- Job: carry three magnetic sensors on long leads, and join them to five cable wires, inside a hub motor.
- Datum: the middle lead of the middle sensor; x runs along the board, y towards the motor's rim.
- Sensors: rows of three leads at 2.54 mm pitch, centred at (0, 0) and (±18.10, -1.58). The end rows are turned 10 degrees, outer ends away from the rim.
- Leads: 0.38 mm square, at most 0.65 mm across corners. They reach 1.9 mm past the board's sensor-side face and need at least 0.5 mm showing for solder.
- Wires: five, stranded, 0.25 mm², hand-soldered on the side away from the rim, centres at least 5 mm apart.
- Room: 50 mm long, within an arc band of radii 92 to 104.5 mm about the motor's axis, which lies at (0, -104.25) while the leads are straight. The leads bend to bring the board there.
- Loads: under 50 mA in any track; about 0.7 N sideways per lead during fitting.
- Surroundings: -20 to 120 °C, with vibration.
- Quantity: 200,000 a year, at low cost.

The leads' reach settles the thickness. Stock FR4 of 1.2 mm leaves 0.7 mm of tail for solder; 1.6 mm would leave 0.3 mm, which is too little.

The outermost lead holes lie 20.6 mm from the middle. A length of 44.5 mm keeps 1.2 mm of board beyond their edges, enough for a copper ring. The board is curved to suit the band and measures 10 mm from edge to edge. Both long edges have the same 105 mm radius, so at this volume the boards nest on a panel and are routed with little waste.

Lead holes are 0.85 mm as plated, 0.20 mm over the largest lead's corners, so that nine leads can enter at once. Wire holes are 0.9 mm, at 6.4 mm pitch for the hand iron. They lie on a 70 mm arc. This puts the outer ones 4.6 mm from the nearest lead hole, centre to centre, where a straight row would leave 3.7 mm.

CAD program (OpenSCAD, mm):

```openscad
// Board. Two-layer FR4 arc with parallel ends.

$fn = 96;

BOARD_L = 44.5;
BOARD_W = 10;
BOARD_T = 1.2;
EDGE_R = 105;  // both long edges alike, so that the boards nest on the panel
RIM_Y = 3.9;  // crown of the convex edge
STATOR_D = 210;
SENSOR_ANGLE = 10;  // 300 electrical degrees with 30 pole pairs
HOLE_PITCH = 2.54;
LEAD_HOLE = 0.85;  // as plated: 0.2 over the corners of the largest lead
WIRE_COUNT = 5;
WIRE_PITCH = 6.4;
WIRE_Y = -3.6;
WIRE_R = 70;
WIRE_HOLE = 0.9;  // for 0.25 mm2 stranded wire
BODY_T = 1.5;
SENSOR_R = (STATOR_D - BODY_T) / 2;
EDGE_ANGLE = asin(BOARD_L / 2 / EDGE_R);  // half the arc of a long edge
EDGE_STEPS = 48;

// Points of a long edge with its crown at y, from x = -dir * BOARD_L / 2
function edge(y, dir) = [
    for (i = [0 : EDGE_STEPS])
        let (a = dir * EDGE_ANGLE * (2 * i / EDGE_STEPS - 1))
            [EDGE_R * sin(a), y - EDGE_R + EDGE_R * cos(a)]
];

module outline() {
    polygon(concat(edge(RIM_Y, 1), edge(RIM_Y - BOARD_W, -1)));
}

module lead_holes() {
    for (row = [-1 : 1], k = [-1 : 1])
        translate([0, -SENSOR_R])
            rotate(-row * SENSOR_ANGLE)
                translate([k * HOLE_PITCH, SENSOR_R])
                    circle(d = LEAD_HOLE);
}

module wire_holes() {
    for (k = [0 : WIRE_COUNT - 1]) {
        x = (k - floor(WIRE_COUNT / 2)) * WIRE_PITCH;
        translate([x, WIRE_Y - WIRE_R + sqrt(pow(WIRE_R, 2) - pow(x, 2))])
            circle(d = WIRE_HOLE);
    }
}

module board() {
    linear_extrude(height = BOARD_T)
        difference() {
            outline();
            lead_holes();
            wire_holes();
        }
}

board();
```
